- Speeds up a waterjet's flow and carries the pivots of its steering nozzle and reversing bucket.
- On the jet's axis, x from the transom's outer face, aft negative.
- Joins the stator at x -112: 152 spigot, 4 long, 140 waterway, four M8 bolts on a 188 circle.
- The jet leaves at 86 across, at x -241.
- Nozzle pivots: x -225, above and below, seats 57 from the axis, M8 shoulder screws with 13 mm of thread. Up to 3,700 N on the upper one, if the nozzle is struck while its actuator's brake holds.
- Bucket pivots: x -190, port and starboard, seats 81 from the axis, same screws. Up to 3,600 N on the starboard one, if the bucket is struck in the same way, acting 5.5 beyond its seat.
- A zinc anode hangs below on an M6 screw, seat 73 from the axis at x -160.
- Up to 1.5 bar inside, sea water. 20 a year.

Pressure hardly matters here: 0.15 MPa × 70 / 5 is 2.1 MPa in a 5 mm wall. The pivots settle the shape.

A bucket pivot stands out on a round stalk. Its load acts about 33 mm from the root, so 3,600 N × 33 on a 24 mm stalk gives 88 MPa. That asks a lot of A356, so I proof-load the stalks. The screw hole stops 20 mm in, so the root stays solid.

The wall under that root takes the same load on an arm of 38 mm, or 137,000 N mm. Taken as a flat plate 70 mm across, clamped at its rim and with the stalk rigid in its middle, 5 mm of wall would see about 0.75 × 137,000 / (12 × 5²) = 342 MPa, and A356 yields near 200 even in T6. The wall's curve helps, but I don't count on it for the rest. So the wall grows outward to 10 mm over a disc 40 mm across round each stalk. That brings it to about 86 MPa at the stalk and 133 MPa where the thin wall begins. The second is more than A356 bears as cast, so the casting is heat-treated to T6 before it is milled. The disc follows the cone, as a flat pad of that height would meet the nozzle's rim at full helm; this way 3 mm stays free. The nozzle's pads are 22 mm across and stand only 9 mm proud.

Inside, the bore tapers from 140 to 86 over 79 mm, then runs straight for 46 mm, so the water leaves parallel. The straight part also gives the nozzle's pads an even wall to stand on.

Investment casting makes the cone, stalks, pads and anode boss in one piece. Only the flange is milled, and the pivots are tapped in a jig so that each pair lines up. The flange's outer edges are broken 0.4 mm.

The model, in FreeCAD:

```python
"""Outlet."""

import math
import FreeCAD as App
import Part
from FreeCAD import Vector

X, Y, Z = Vector(1, 0, 0), Vector(0, 1, 0), Vector(0, 0, 1)
SIDES = (-1, 1)  # starboard, port
TAP_DRILL = {3: 2.5, 4: 3.3, 5: 4.2, 6: 5, 8: 6.8, 10: 8.5, 12: 10.2, 16: 14.5}
CLEAR = {3: 3.4, 4: 4.5, 5: 5.5, 6: 6.6, 8: 9, 10: 11, 12: 13, 16: 17.5, 20: 20.5, 4.2: 4.6, 4.8: 5.5}
LEAD_IN = 0.8
EDGE_BREAK = 0.4  # on cut edges that a hand or a sling meets


def polar(radius, degrees):
    return radius * math.cos(math.radians(degrees)), radius * math.sin(math.radians(degrees))


def drill(at, way, d, depth, thread=0):
    """The cutters of a hole in a face at a point, where the face looks that way."""
    start = at + way * 0.5
    cutters = [Part.makeCylinder((TAP_DRILL[d] if thread else d) / 2, depth + 0.5, start, way * -1)]
    if thread:
        cutters.append(Part.makeCylinder(d / 2, thread + 0.5, start, way * -1))
    return cutters


def turn(wire):
    """Turns a closed profile about x."""
    return Part.Face(wire).revolve(Vector(0, 0, 0), X, 360)


def profile(*corners):
    """From (x, radius) corners."""
    return Part.makePolygon([Vector(x, r, 0) for x, r in corners + corners[:1]])


JET_BORE, JET_FLANGE, JET_PCD = 140, 206, 188
STATOR_END = -116
STATOR_TAIL = 152
STATOR_REGISTER = 4
OUTLET_FACE, OUTLET_FLANGE, OUTLET_WALL = STATOR_END + STATOR_REGISTER, 12, 5
OUTLET_BORE, OUTLET_THROAT, OUTLET_TIP = 86, -195, -241
STEER_X = -225
PAD = 22
PAD_Z = 57
BUCKET_PIVOT = (-190, 0)
STALK = 24
STALK_Y = 81
STALK_DISC = (40, 10)  # the thicker wall round each stalk: across, and its thickness
OUTLET_ANODE = Vector(-160, 0, -73)


def outlet_bore(past=0):
    """From (x, radius) corners, turned about x."""
    return turn(profile(
        (OUTLET_TIP - past, 0),
        (OUTLET_FACE + past, 0),
        (OUTLET_FACE + past, STATOR_TAIL / 2 + LEAD_IN + past),
        (OUTLET_FACE - LEAD_IN, STATOR_TAIL / 2),
        (STATOR_END, STATOR_TAIL / 2),
        (STATOR_END, JET_BORE / 2),
        (OUTLET_THROAT, OUTLET_BORE / 2),
        (OUTLET_TIP - past, OUTLET_BORE / 2),
    ))


def outlet_body():
    back, tip = OUTLET_FACE - OUTLET_FLANGE, OUTLET_BORE / 2 + OUTLET_WALL
    wide, wall = STALK_DISC
    stalk_start = Vector(BUCKET_PIVOT[0], -STALK_Y, BUCKET_PIVOT[1])

    # they follow the cone, clear of the turned nozzle
    discs = turn(profile(
        (OUTLET_TIP, 0),
        (back, 0),
        (back, JET_BORE / 2 + wall),
        (OUTLET_THROAT, OUTLET_BORE / 2 + wall),
        (OUTLET_TIP, OUTLET_BORE / 2 + wall),
    )).common(Part.makeCylinder(wide / 2, 2 * STALK_Y, stalk_start, Y))

    # the fillet between the cone and the back of the flange
    fillet = 5
    root, rim = JET_BORE / 2 + OUTLET_WALL - 2, JET_FLANGE / 2
    lean = math.atan2(root - tip, back - OUTLET_THROAT)
    centre = Vector(back - fillet, root - fillet * math.tan(lean) + fillet / math.cos(lean), 0)
    low_angle = math.degrees(lean) - 90
    on_flange = centre + Vector(fillet, 0, 0)
    middle = centre + Vector(*polar(fillet, low_angle / 2), 0)
    on_cone = centre + Vector(*polar(fillet, low_angle), 0)

    outline = Part.makePolygon([
        on_cone,
        Vector(OUTLET_THROAT, tip, 0),
        Vector(OUTLET_TIP, tip, 0),
        Vector(OUTLET_TIP, 0, 0),
        Vector(OUTLET_FACE, 0, 0),
        Vector(OUTLET_FACE, rim - EDGE_BREAK, 0),
        Vector(OUTLET_FACE - EDGE_BREAK, rim, 0),
        Vector(back + EDGE_BREAK, rim, 0),
        Vector(back, rim - EDGE_BREAK, 0),
        on_flange,
    ])
    arc = Part.Arc(on_flange, middle, on_cone).toShape()
    body = turn(Part.Wire(outline.Edges + [arc]))

    pads = Part.makeCylinder(PAD / 2, 2 * PAD_Z, Vector(STEER_X, 0, -PAD_Z), Z)
    stalks = Part.makeCylinder(STALK / 2, 2 * STALK_Y, stalk_start, Y)
    anode = Part.makeCylinder(9, 25, OUTLET_ANODE, Z)
    for boss in (pads, stalks, discs, anode):
        body = body.fuse(boss)
    return body.removeSplitter()


holes = []
for k in range(4):
    y, z = polar(JET_PCD / 2, 45 + 90 * k)
    holes += drill(Vector(OUTLET_FACE - OUTLET_FLANGE, y, z), X * -1, CLEAR[8], OUTLET_FLANGE + 1)
for side in SIDES:
    holes += drill(Vector(STEER_X, 0, side * PAD_Z), Z * side, 8, 16, 16)
    holes += drill(Vector(BUCKET_PIVOT[0], side * STALK_Y, BUCKET_PIVOT[1]), Y * side, 8, 20, 15)
holes += drill(OUTLET_ANODE, Z * -1, 6, 13, 10)

outlet = outlet_body().cut(outlet_bore(1))
for hole in holes:
    outlet = outlet.cut(hole)

result = outlet.removeSplitter()
Part.show(result)
```
